- Driven wheel of the second spur stage in an AGV's traction gearcase.
- It meshes with a 14-tooth pinion: module 1.5, 20°, profile shift +0.3, axis 38.25 mm away, teeth from 6 to 19.5 mm over the case's joint.
- It sits on a ground shaft seat of 17.035 mm, against a shoulder at 6.5 mm. A 5 × 5 × 8 mm key is centred at 12.5 mm and stands in a groove 3 mm deep.
- One larger gear turns close below, its top at 5.5 mm; another turns above, from 19.5 mm.
- The case's pocket is 59 mm across.
- Torque 33 N m rated and 66 N m peak, in both directions.
- Runs in gear oil. Quantity: 400 a year.

Centre distance and module give 2 × 38.25 / 1.5 = 51 teeth in all, so this wheel has 37. Its profile shift is −0.3, the counterpart of the pinion's, which brings the tip to 57.6 mm and leaves 0.7 mm in the pocket.

Between the gears below and above there are 14 mm. A width of 12 mm from the shoulder leaves 1 mm on each side. Peak torque puts 66 / 0.02775 = 2.4 kN on the teeth, about 130 N/mm² over width times module, which case-hardened 16MnCr5 carries.

The wheel is a plain disc without a hub. It is turned, hobbed, broached, hardened, then ground.

The bore is 17 mm, so it presses on with 0.035 mm. That gives about 190 N/mm² on the seat, and at a friction of 0.12 the grip alone holds some 110 N m, more than the peak. The key, in a slot 2.3 mm deep, is the reserve, and reversing torque can't work it loose. Chamfers of 0.5 mm lead the bore on.

The part in build123d (millimetres):

```python
"""Second gear. z = 0 is its underside, which lies on the shaft's shoulder, 6.5 mm over the case's joint."""

import math
from build123d import *

LEAD = 0.5  # lead-in chamfer
PRESSURE_ANGLE = 20
SPUR_BACKLASH = 0.08  # off each gear
SECOND_MODULE = 1.5
SECOND_TEETH = 37
SHIFT = 0.3  # on each stage's pinion, and off its wheel
GEAR_KEY = (5, 8, 3, 2.3)
SECOND_W = 12
GEAR_SEAT = 17


def polar(radius, angle):
    return radius * math.cos(math.radians(angle)), radius * math.sin(math.radians(angle))


def section(corners):
    """Half section for a revolve about z. A corner is (diameter, z); a third number chamfers it, or rounds it if negative."""
    with BuildSketch() as sketch:
        Polygon(*[(d / 2, z) for d, z, *_ in corners], align=None)
        for d, z, *edge in corners:
            if edge:
                corner = sketch.vertices().sort_by_distance((d / 2, z, 0))[0]
                chamfer(corner, edge[0]) if edge[0] > 0 else fillet(corner, -edge[0])
    return Plane.XZ * sketch.sketch


def hub_keyway(key, diameter):
    with BuildSketch() as slot:
        Rectangle(diameter / 2 + key[3], key[0], align=(Align.MIN, Align.CENTER))
    return slot.sketch


def tip_diameter(module, count, shift=0.0):
    return module * (count + 2 + 2 * shift)


def teeth(module, count, shift=0.0, backlash=SPUR_BACKLASH, top=1.0, root=1.25):
    """Involute outline with a tooth on +x."""
    angle, r = math.radians(PRESSURE_ANGLE), module * count / 2
    base, tip, foot = r * math.cos(angle), r + module * (top + shift), r - module * (root - shift)

    def half(radius):
        roll = math.acos(min(base / radius, 1))
        thick = module * (math.pi / 2 + 2 * shift * math.tan(angle)) - backlash
        return math.degrees(thick / (2 * r) + math.tan(angle) - angle - math.tan(roll) + roll)

    pitch, start = 360 / count, foot + (0.25 + 3.5 / count) * module
    radii = [start + (tip - start) * (k / 5) ** 1.4 for k in range(6)]
    blend = pitch / 2 - math.degrees(0.17 * module / r)  # the hob's tip leaves this much of the root flat
    tooth = [Edge.make_spline([Vector(polar(q, side * half(q))) for q in radii]) for side in (-1, 1)]
    tooth.append(Edge.make_three_point_arc(polar(tip, -half(tip)), (tip, 0), polar(tip, half(tip))))
    tooth.append(Edge.make_three_point_arc(polar(foot, blend), polar(foot, pitch / 2), polar(foot, pitch - blend)))
    for side in (-1, 1):
        tooth.append(Edge.make_tangent_arc(polar(foot, side * blend), polar(1, side * (blend - 90)), polar(start, side * half(start))))
    return Face(Wire([edge.rotate(Axis.Z, pitch * k) for k in range(count) for edge in tooth]))


def tooth_gaps(module, count, z, shift=0.0, backlash=SPUR_BACKLASH):
    """What the hob takes from a blank."""
    with BuildSketch(Plane.XY.offset(z)) as gaps:
        Circle(tip_diameter(module, count, shift) / 2 + module)
        add(teeth(module, count, shift, backlash, top=1.05), mode=Mode.SUBTRACT)
    return gaps.sketch


def disc_out(diameter, width):
    return [(diameter, 0, LEAD), (diameter, width, LEAD)]


def spur_gear(module, count, width):
    with BuildPart() as gear:
        revolve(section(disc_out(tip_diameter(module, count, -SHIFT), width) + disc_out(GEAR_SEAT, width)[::-1]), Axis.Z)
        extrude(hub_keyway(GEAR_KEY, GEAR_SEAT), width, dir=(0, 0, 1), mode=Mode.SUBTRACT)
        extrude(tooth_gaps(module, count, 0, -SHIFT), width, dir=(0, 0, 1), mode=Mode.SUBTRACT)
    return gear.part


SECOND_GEAR = (SECOND_MODULE, SECOND_TEETH, SECOND_W)

result = spur_gear(*SECOND_GEAR)
```
